Inside a sealed electronics housing, in air of up to 50 °C, a 9 g fan of 30 x 30 x 10 mm has to stand upright on a metal tray and blow forward, with its axis 16 mm above the tray. Its four 3.2 mm holes lie on a 24 mm square and its opening is 27.6 mm across; the tray has two M3 threads 4 mm ahead of the fan's outlet face, 5 mm to each side of the middle. A circuit board begins 11 mm ahead of that face, and two mounts are needed a year.

A 9 g fan needs no frame around it, so the mount holds only its two lower holes. It is a small U, 8 mm deep, 31 mm wide and 8 mm high, which leaves 3 mm to the circuit board.

The foot is 3 mm thick. Between the two posts 16.2 mm stay open, which gives the M3 heads room and keeps the mount out of most of the air stream. The posts are 7.4 mm wide and carry 2.3 mm pilot holes, 4 mm above the tray and 24 mm apart. Tapping screws of 2.9 x 16 mm pass through the fan and bite 6 mm into them. The fan then hangs 1 mm above the tray.

Sintered PA12 takes such screws directly, stands 50 °C and needs no tool.

CAD program (build123d, mm):

```python
"""Fan mount. x = 0 carries the fan, z = 0 lies on the tray."""

from build123d import *

M3_CLEAR = 3.4
GUARD_PILOT = 2.3
HEAD_BORE = 6.2
TRAY_T = 4
FAN_X, FAN_Z, FAN_MOUNT, FAN_FOOT_T, FAN_SCREW_Y = -11, 18, (8, 31, 8), 3, 5  # the fan's outlet face, from the circuit board's edge, and its axis, from the middle of the tray's thickness
FAN_PITCH = 24
UP = (Align.CENTER, Align.CENTER, Align.MIN)
CUT = Mode.SUBTRACT
FAN_MOUNT_SCREWS = [(FAN_X + FAN_MOUNT[0] / 2, b * FAN_SCREW_Y) for b in (1, -1)]

axis = FAN_Z - TRAY_T / 2
with BuildPart() as mount:
    Box(*FAN_MOUNT, align=(Align.MIN, Align.CENTER, Align.MIN))
    with Locations((0, 0, FAN_FOOT_T)):
        Box(2 * FAN_MOUNT[0], 2 * FAN_SCREW_Y + HEAD_BORE, FAN_MOUNT[2], align=UP, mode=CUT)
    with Locations(*[(x - FAN_X, y) for x, y in FAN_MOUNT_SCREWS]):
        Hole(M3_CLEAR / 2)
    with Locations(*[Plane.YZ * Pos(b * FAN_PITCH / 2, axis - FAN_PITCH / 2) for b in (1, -1)]):
        Hole(GUARD_PILOT / 2)

result = mount.part
```
